A stacker's fork carriage hangs in its mast on two side pieces, each with two guide rollers; 800 a year. Datum: the lower roller's axis, x toward the forks, z up.

- Rollers are 62 in diameter, on axles welded to the outer face at z 0 and 560. The load presses them 8.4 kN in opposite directions, the upper one toward the forks, for 200,000 lifts. The jig holds axles and this piece on 12 mm pins.
- The carriage plate's back face, x 79, z −36 to 454, is welded to this piece.
- A bar 20 thick lies on the plate's top edge, z 454 to 474, x 49 to 95. It runs across the whole carriage, carries the lift chains, and is slid in from the fork side.
- A cross tie of the mast passes at x −32.
- M6 screws hold a cable clamp at x −14, z 395, and a measuring wire at x −17, z 40.

The awkward point is the chain bar, which crosses below the upper roller. Keeping both rollers under the bar would cut their spacing to 423 and raise the force to 8.4 × 560/423 = 11.1 kN. So the cheek reaches past the bar in a horn.

The bar lies in a slot 30 deep and 21 high, open toward the forks, and can be welded all round. Behind the slot 76 mm of plate remains. The roller acts 106 above the slot's floor: 890 N m over 15 × 76²/6 = 14,440 mm³ is 62 MPa nominal, without the bar's help. A notch there would multiply that, so the horn's front edge sweeps out over the bar on a 36 mm radius, ending in a lip 8 high. Fatigue at that radius and at the weld still has to be tested.

It is laser-cut from 15 mm S355. The back edge is at x −27, 5 clear of the tie. Two 12 mm holes on the roller axes take the jig pins, so cheek and axles share one reference. The M6 holes are tapped through.

The part in CadQuery (millimetres):

```python
"""Carriage cheek. Drawn in the truck's coordinates: the brief's datum, the lower roller's axis, lies at x 375, z 120."""

import cadquery as cq

LENGTH = 1710
RAISED = 176
FORK_L = 1220
HEEL_X = LENGTH - FORK_L
MAST_X = 375
MAST_Y = 260
RAIL_W = 36
RAIL_GAP = 4
INNER_Y = MAST_Y - RAIL_W - RAIL_GAP
CHEEK_Y = INNER_Y - RAIL_W - RAIL_GAP
GUIDE_Z = (120, 680)  # on inner mast and carriage alike; 8.4 kN a roller at rated load
JIG_PIN_D = 12  # the welding jig holds each stub by its bore, and each cheek by the same two pins
HEEL_T = 20
BACK_T = 16
BACK_Z = (84, 574)
TOP_BAR_T = 20
TOP_BAR_X = 424
BACK_X = HEEL_X - HEEL_T - BACK_T
CHEEK_T = 15
CHEEK_X = 348
HORN_X, HORN_TOP = (417, 402), GUIDE_Z[1] + 27  # each cheek reaches up inside the mast to its upper roller
HORN_R, HORN_LIP, HORN_PLAY = 36, 8, 1  # the horn sweeps out over the chain bar, which is welded all round in the cheek's slot
FORK_WIRE_AT = (358, CHEEK_Y - CHEEK_T - 12)
FORK_EYE_Z = 160
WALL_X = 319
WALL_T = 6

LOOP_POST = 45
LOOP_POST_AT = (78, 1290)

TRACK_H = 14
TRACK_LUG = (-16, 4)
TRACK_X = WALL_X + WALL_T + LOOP_POST + TRACK_H / 2
TRACK_Z = (LOOP_POST_AT[1], 515 + RAISED)

low, high = BACK_Z
slot = high + TOP_BAR_T + HORN_PLAY
lip = slot + HORN_LIP

result = (
    cq.Workplane("XZ")
    .polyline([
        (CHEEK_X, low), (BACK_X, low), (BACK_X, high), (TOP_BAR_X, high), (TOP_BAR_X, slot), (BACK_X, slot), (BACK_X, lip),
        (HORN_X[0], lip), (HORN_X[1], HORN_TOP), (CHEEK_X, HORN_TOP),
    ])
    .close()
    .extrude(CHEEK_T / 2, both=True)
    .edges("|Y").edges("<X or >Z").fillet(15)
    .edges(cq.selectors.NearestToPointSelector((HORN_X[0], 0, lip))).fillet(HORN_R)
    .copyWorkplane(cq.Workplane("XZ", origin=(0, -CHEEK_T / 2, 0)))
    .pushPoints([(MAST_X, z) for z in GUIDE_Z])
    .hole(JIG_PIN_D)
    .pushPoints([(TRACK_X + TRACK_LUG[0], TRACK_Z[1] - RAISED), (FORK_WIRE_AT[0], FORK_EYE_Z)])
    .hole(6)
)
```
